- Job: carry one side of a load rack on the side wall of a small vehicle's hull.
- Datum: the wall's outer face, and the axis of an M8 bolt square to it.
- Below: a welded spacer on the wall, 4 mm thick and 17 mm wide, from 35 to 60 mm below the axis.
- Above: the rack's 25 mm square beam lands 15 mm above the axis.
- Outside: the rack's side bar, 25 mm wide, has its inner face 11.3 mm from the wall and ends 64 mm below the axis. A gauged shim, 2 mm nominal, goes in front of it.
- Inside: a lid rim stands 2.7 mm out from the wall and ends 31 mm below the axis.
- Loads: 470 N sideways at the bolt, 200 N down from the beam, 220 N up when the vehicle is lifted.
- Outdoors, painted with the hull. 1,000 a year.

The side load decides this piece. It acts 35 mm above the spacer's top edge, where the lug becomes a free cantilever. A flat 21 mm wide and 5 mm thick sees 470 × 35 / 87.5 mm³ = 188 MPa there. S235 would leave a factor of only 1.25; S355 leaves 1.9.

The lug is 77 mm high. Its top edge is the beam's landing, 15 mm above the bolt, and its foot reaches 2 mm below the spacer. The width also leaves 2 mm beyond the spacer on each side, which gives the weld a land, and keeps the lug hidden behind the 25 mm bar. Its inner face, 4 mm off the wall, clears the lid's rim by 1.3 mm.

It is laser cut flat with a 9 mm bolt hole, so it needs no bend or tool. Tumbling breaks the edges before welding.

The model, in CadQuery:

```python
"""Hull lug. The rack's beam lands on its top, with the bolt holes in line.
The origin is the middle of the lug's inner face, 23.5 below the bolt's axis; y points down, and z away from the wall.
LUG_BOLT_Z, LUG_BOTTOM, BEAM_Z and LUG_TOP are heights above the ground."""

import cadquery as cq

LUG_BOLT_Z = 289
LUG_T = 5
LUG_W = 21
LUG_BOTTOM = 227
HEAVY = (25, 2, 3)
BEAM_Z = 316.5
CLEAR = {2: 2.4, 3: 3.4, 4: 4.5, 6: 6.6, 8: 9}
LUG_TOP = BEAM_Z - HEAVY[0] / 2
width = LUG_W
length = LUG_TOP - LUG_BOTTOM
t = LUG_T
holes = [(0, (LUG_TOP + LUG_BOTTOM) / 2 - LUG_BOLT_Z)]
d = CLEAR[8]
corner = 1

flat = (
    cq.Workplane("XY")
    .rect(width, length)
    .extrude(t)
    .edges("|Z")
    .fillet(corner)
    .faces(">Z")
    .workplane(origin=(0, 0, 0))
    .pushPoints(holes)
    .hole(d)
)

result = flat
```
